Frame of a small model-aircraft servo; grease, vibration; 50,000 a year. Datum: footprint centre, z up, shafts at y 0, mm.

- Covers clamp it at z 7 (28.2 x 13 outline) and z 19.5; 1.4 screws at (±12.6, ±5).
- Motor, from below: x 2.9, face z 18.1, flats 10 apart, nose 4 x 0.7, M1.6 hole at x 7.4, 2.4 pinion up to z 20.3.
- Potentiometer, from below: x -8.3, nose 3.8, ears at z 12.7, 1.4 screws at (-3.9, ±3.8).
- Board: top face z 2.9.
- From above: bush 5 x 3, top z 19, x -8.3; pins 1.2 at x -2.3 and 1.0 at x 3.2, gears resting at z 20.5 and 22.5; 8.8 wheel round the first, from z 19.3.
- Output arm, 1.4 thick, radius 4.3, from z 19.2, toward -x: stop it at ±95° under 0.31 N m.
- Lead sleeve, 5 x 2.4: -x wall, z 7.

Parts arrive from above and below, so the piece is a 0.9 mm deck between two open rooms. One moulding in PA6-GF30 holds all the axes together; walls are 1.05 mm with 0.6° draft.

The bush needs 3 mm of depth, more than the deck has. A 7 mm boss hangs below it, with a 4.96 mm seat and a 0.8 mm floor, bored for the potentiometer's nose.

The second pin stands only 0.3 mm from the motor's axis. A hood over the motor pinion carries it, cut open toward the 8.8 mm wheel so that the wheel drops past.

Four ramped ribs grip the motor's flats, 0.03 mm tight a side at the top. Two struts reach down to the board.

The stop blocks are 2.2 mm high and start at 2.75 mm radius. They take 0.31 / 0.0035 = 89 N on 2.0 x 1.55 mm, or 29 MPa. Tongues above and grooves below align the covers.

The part in build123d (millimetres):

```python
"""Middle case."""

from math import radians, tan
from build123d import *

CASE_L, CASE_W, CORNER_R = 28.2, 13, 1  # at the lower seam
LOW_SEAM = 7
TOP_SEAM = 19.5
DRAFT = 0.6
WALL = 1.05
TOP_L, TOP_W = (s - 2 * (TOP_SEAM - LOW_SEAM) * tan(radians(DRAFT)) for s in (CASE_L, CASE_W))
TONGUE_L, TONGUE_T, TONGUE_H, GROOVE_DEPTH, SEAM_PLAY = 20, 0.5, 0.6, 0.75, 0.05
SEAM_BREAK = 0.1
LEAD_IN, TONGUE_LEAD, INSIDE_R = 0.3, 0.2, 0.3
SCREW_X, SCREW_Y = 12.6, 5
SCREW_D = 1.4
SCREW_HOLE = 1.6
SCREW_PILOT = 1.2
POST_D = 3.1
POST_TAPER, RIB_T, MOTOR_RIB_PITCH, MOTOR_RIB_H, POT_BOSS_D = 0.12, 0.8, 4.4, 7, 2.8
STRUT_X, STRUT_Y, STRUT_W = -9.2, 4.4, 1.3
PILOT_X, PILOT_Z = 9.4, 21.8
LUG_Y, LUG_W, LUG_H, LUG_OUT, LUG_TIP = -2.4, 1.9, 1.4, 0.5, 0.5
MESH_1 = (0.2, 9, 43)
MESH_3 = (0.25, 9, 35)
MESH_4 = (0.3, 11, 29)
SHIFT = 0.5
TOPPED = 0.1  # modules taken off the pinions' tips, to leave them a land
CENTRES_1, CENTRES_3, CENTRES_4 = (module * (small + large) / 2 for module, small, large in (MESH_1, MESH_3, MESH_4))
OUT_X = -8.3
MID_X = OUT_X + CENTRES_4
END_X, MOTOR_X = MID_X + CENTRES_3, MID_X + CENTRES_1
TRAVEL, OVERTRAVEL = 90, 5  # the controller's range to either side of neutral, and how far beyond it the stops stand
TIP_ROOM = 0.2
MID_PIN_D = 1.2
MID_PIN_Z = 18.6
MID_BOSS_Z = 20.5
END_PIN_D = 1
END_PIN_Z = 21
END_BOSS_Z = 22.5
PIN_TIGHT = 0.01
PIN_BOSS_D = 2.6
HOOD_D, HOOD_CEILING, HOOD_ROOF, DROP_ROOM = 5.8, 20.5, 21.3, 0.1  # gear 1 drops straight past the hood
BUSH_OD = 5
BUSH_H = 3
BUSH_TIGHT = 0.04
BUSH_BOSS_D = 7
FIN_T = 1.4
STOP_R, STOP_L, STOP_H = 2.75, 3.5, 2.2  # the deck's stop blocks: inner end, length behind the face, height
BOARD_Z = 2.1
BOARD_T = 0.8
MOTOR_FLATS = 10
MOTOR_L = 15
MOTOR_SCREW_R = 4.5
MOTOR_BUSH_D = 4
MOTOR_SCREW_HOLE = 1.8
INSULATOR_T = 0.2
BOARD_TOP = BOARD_Z + BOARD_T
DECK_UNDER, DECK_T = BOARD_TOP + INSULATOR_T + MOTOR_L, 0.9
DECK_Z = DECK_UNDER + DECK_T
BUSH_Z = DECK_Z - BUSH_H
MOTOR_PLAY = 0.05
POT_PLAY = 0.1
POT_Z = BUSH_Z - RIB_T - POT_PLAY  # only its ears bear
POT_H = 3.2
POT_BUSH_D = 3.8
POT_EAR_X = 4.4
POT_EAR_Y = 3.8
POT_EAR_T = 0.8
POT_SCREW_L = 4
LEAD_Z = LOW_SEAM
SLEEVE_T = 2.4
SLEEVE_NECK_W = 5
SLEEVE_SQUEEZE = 0.22
ON_BASE = (Align.CENTER, Align.CENTER, Align.MIN)
CORNERS = [(sx * SCREW_X, sy * SCREW_Y) for sx in (-1, 1) for sy in (-1, 1)]
POT_EARS = [(POT_EAR_X, s * POT_EAR_Y) for s in (-1, 1)]


def level(z):
    return Plane.XY.offset(z)


def tip_d(module, teeth, shift):
    return module * (teeth + 2 + 2 * shift - (2 * TOPPED if shift > 0 else 0))


def wheel(mesh):
    return mesh[0], mesh[2], -SHIFT


def tongues(width, play=0):
    """The two ridges that align a seam, on the inner half of the long walls; with play, their grooves."""
    with BuildSketch() as outline:
        with GridLocations(0, width - 2 * WALL + TONGUE_T, 1, 2):
            Rectangle(TONGUE_L + 2 * play, TONGUE_T + 2 * play)
    return outline.sketch


def sleeve_notch():
    """The opening for the sleeve's neck, half in the bottom cover and half in the middle case."""
    with BuildSketch(Plane.YZ.offset(-CASE_L / 2 - WALL)) as outline:
        with Locations((0, LEAD_Z)):
            RectangleRounded(SLEEVE_NECK_W, SLEEVE_T - 2 * SLEEVE_SQUEEZE, 0.5)
    return outline.sketch


def top_rim(part):
    return part.edges().group_by(Axis.Z)[-1]


depth, inner_y = DECK_UNDER - LOW_SEAM, TOP_W / 2 - WALL
wheel_r, boss_z, ear_z = tip_d(*wheel(MESH_1)) / 2, POT_Z + POT_PLAY, POT_Z - POT_H + POT_EAR_T
with BuildPart() as room:
    with BuildSketch(level(LOW_SEAM)):
        Rectangle(CASE_L - 2 * WALL, CASE_W - 2 * WALL)
    extrude(amount=depth, taper=DRAFT)
    fillet(top_rim(room), INSIDE_R)
    # Screw posts
    with Locations(level(LOW_SEAM)), Locations(*CORNERS):
        Cone(POST_D / 2, POST_D / 2 + POST_TAPER, depth, align=ON_BASE, mode=Mode.SUBTRACT)
    # Four ramped ribs grip the motor on its flats
    with BuildSketch(*(Plane.YZ.offset(MOTOR_X + side * MOTOR_RIB_PITCH / 2) for side in (-1, 1))):
        face_y, foot_z = MOTOR_FLATS / 2, DECK_UNDER - MOTOR_RIB_H
        Polygon((face_y - 0.03, DECK_UNDER), (face_y + 0.03, foot_z + 1), (CASE_W / 2 - WALL, foot_z), (CASE_W / 2 - WALL, DECK_UNDER), align=None)
        mirror(about=Plane.YZ)
    extrude(amount=RIB_T / 2, both=True, mode=Mode.SUBTRACT)
    # Boss for the output's bush, tied to both side walls
    with BuildSketch(level(DECK_UNDER)):
        with Locations((OUT_X, 0)):
            Circle(BUSH_BOSS_D / 2)
        with Locations((STRUT_X, 0)):
            Rectangle(RIB_T + 0.1, CASE_W)
    extrude(amount=boss_z - DECK_UNDER, taper=DRAFT, mode=Mode.SUBTRACT)
    # Bosses for the potentiometer's ears, tied to the side walls
    with BuildSketch(level(DECK_UNDER)):
        with Locations((OUT_X + POT_EAR_X, 0)), GridLocations(0, 2 * POT_EAR_Y + WALL, 1, 2):
            SlotCenterToCenter(WALL, POT_BOSS_D, rotation=90)
    extrude(amount=ear_z - DECK_UNDER, taper=DRAFT, mode=Mode.SUBTRACT)
with BuildPart() as deck:
    # Two stop blocks, each square to the output's fin and clear of gear 1, and a rib that pilots the cover before it meets the pins
    with BuildSketch(level(DECK_Z)):
        with Locations(Location((OUT_X, 0), 90 - TRAVEL - OVERTRAVEL)), Locations((FIN_T / 2, STOP_R)):
            Rectangle(STOP_L, CASE_W / 2, align=(Align.MIN, Align.MIN))
        mirror(about=Plane.XZ)
        with Locations((MID_X, 0)):
            Circle(wheel_r + TIP_ROOM, mode=Mode.SUBTRACT)
        Rectangle(CASE_L, 2 * inner_y + TONGUE_T, mode=Mode.INTERSECT)
    extrude(amount=STOP_H, taper=DRAFT)
    with BuildSketch(level(DECK_Z)):
        with Locations((PILOT_X, 0)):
            Rectangle(RIB_T + 0.1, 2 * inner_y + TONGUE_T)
    extrude(amount=PILOT_Z - DECK_Z, taper=DRAFT)
    with BuildSketch(Plane.YZ):
        y, z = inner_y - SEAM_PLAY, TOP_SEAM + TONGUE_H
        Polygon((y, z), (CASE_W, z), (CASE_W, PILOT_Z), (y - 0.5, PILOT_Z), (y - 0.02, PILOT_Z - 0.5), align=None)
        mirror(about=Plane.YZ)
    extrude(amount=CASE_L, both=True, mode=Mode.SUBTRACT)
with BuildPart() as hood:
    # It covers the motor pinion, is open toward gear 1, and carries the end pin's boss
    with Locations((MOTOR_X, 0, DECK_Z)):
        Cylinder(HOOD_D / 2, HOOD_ROOF - DECK_Z, align=ON_BASE)
    with Locations((END_X, 0, DECK_Z)):
        Cylinder(PIN_BOSS_D / 2, END_BOSS_Z - DECK_Z, align=ON_BASE)
    split(bisect_by=Plane.YZ.offset(MID_X + wheel_r + DROP_ROOM))
with BuildPart() as case:
    with BuildSketch(level(LOW_SEAM)):
        RectangleRounded(CASE_L, CASE_W, CORNER_R)
    extrude(amount=TOP_SEAM - LOW_SEAM, taper=DRAFT)
    chamfer(top_rim(case), SEAM_BREAK)
    # Sloping lug at the gate, on the far wall
    with BuildSketch(Plane.XZ.offset(-LUG_Y)):
        root, tip = CASE_L / 2 - WALL / 2, CASE_L / 2 + LUG_OUT
        Polygon((root, LOW_SEAM), (tip, LOW_SEAM), (tip, LOW_SEAM + LUG_TIP), (CASE_L / 2 - 0.1, LOW_SEAM + LUG_H), (root, LOW_SEAM + LUG_H), align=None)
    extrude(amount=LUG_W / 2, both=True)
    fillet(case.edges().filter_by(lambda e: e.center().X > CASE_L / 2 + 0.1 and e.center().Z > LOW_SEAM + 0.1 and e.length < LUG_W - 0.1), 0.3)
    add(room.part, mode=Mode.SUBTRACT)
    # Two struts run down the side walls and on inside the bottom cover, to the board's lead end
    with BuildSketch(level(DECK_UNDER)):
        with Locations((STRUT_X, 0)), GridLocations(0, 2 * STRUT_Y + STRUT_W, 1, 2):
            Rectangle(STRUT_W, STRUT_W)
    extrude(amount=BOARD_TOP - DECK_UNDER, taper=DRAFT)
    with BuildSketch(Plane.YZ):
        y = CASE_W / 2 - WALL - SEAM_PLAY
        Polygon((y, LOW_SEAM), (y - 0.1, BOARD_TOP), (CASE_W, BOARD_TOP), (CASE_W, LOW_SEAM), align=None)
        mirror(about=Plane.YZ)
    extrude(amount=CASE_L, both=True, mode=Mode.SUBTRACT)
    with Locations(Plane((OUT_X, 0, ear_z), z_dir=(0, 0, -1), x_dir=(1, 0, 0))), Locations(*POT_EARS):
        CounterSinkHole(SCREW_PILOT / 2, SCREW_D / 2, POT_SCREW_L - POT_EAR_T + 0.55, 90)
    # Gear deck: a shallow grease tray under all the gears, between the two tongues
    with BuildSketch(level(DECK_Z)):
        Rectangle(TOP_L - 2 * WALL, 2 * inner_y)
        with Locations(*CORNERS):
            Circle(POST_D / 2, mode=Mode.SUBTRACT)
    extrude(amount=TOP_SEAM - DECK_Z, mode=Mode.SUBTRACT)
    extrude(level(TOP_SEAM) * tongues(TOP_W), TONGUE_H, dir=(0, 0, 1))
    chamfer(top_rim(case).filter_by(Axis.X).filter_by(lambda e: abs(e.center().Y) > inner_y + 0.1), TONGUE_LEAD)
    add([deck.part, hood.part])
    with Locations((MID_X, 0, DECK_Z)):
        Cylinder(PIN_BOSS_D / 2, MID_BOSS_Z - DECK_Z, align=ON_BASE)
    # Seats of both pins and the bush, pilots of motor and potentiometer, hole for the motor's screw
    for x, d, top, floor in ((MID_X, MID_PIN_D - PIN_TIGHT, MID_BOSS_Z, MID_PIN_Z), (END_X, END_PIN_D - PIN_TIGHT, END_BOSS_Z, END_PIN_Z)):
        with Locations((x, 0, top)):
            CounterSinkHole(d / 2, d / 2 + 0.15, top - floor, 90)
    with Locations((OUT_X, 0, DECK_Z)):
        CounterSinkHole((BUSH_OD - BUSH_TIGHT) / 2, BUSH_OD / 2 + LEAD_IN, BUSH_H, 90)
    for x, z, d, top in ((OUT_X, boss_z, POT_BUSH_D + POT_PLAY, BUSH_Z), (MOTOR_X, DECK_UNDER, MOTOR_BUSH_D + MOTOR_PLAY, HOOD_CEILING)):
        with Locations(Plane((x, 0, z), z_dir=(0, 0, -1))):
            CounterSinkHole(d / 2, d / 2 + LEAD_IN, top - z, 90)
    with Locations((MOTOR_X + MOTOR_SCREW_R, 0, DECK_UNDER)):
        Cylinder(MOTOR_SCREW_HOLE / 2, DECK_T, align=ON_BASE, mode=Mode.SUBTRACT)
    with Locations(*CORNERS):
        Cylinder(SCREW_HOLE / 2, TOP_SEAM, align=ON_BASE, mode=Mode.SUBTRACT)
    extrude(level(LOW_SEAM) * tongues(CASE_W, SEAM_PLAY), GROOVE_DEPTH, dir=(0, 0, 1), mode=Mode.SUBTRACT)
    extrude(sleeve_notch(), 3 * WALL, mode=Mode.SUBTRACT)

result = case.part
```
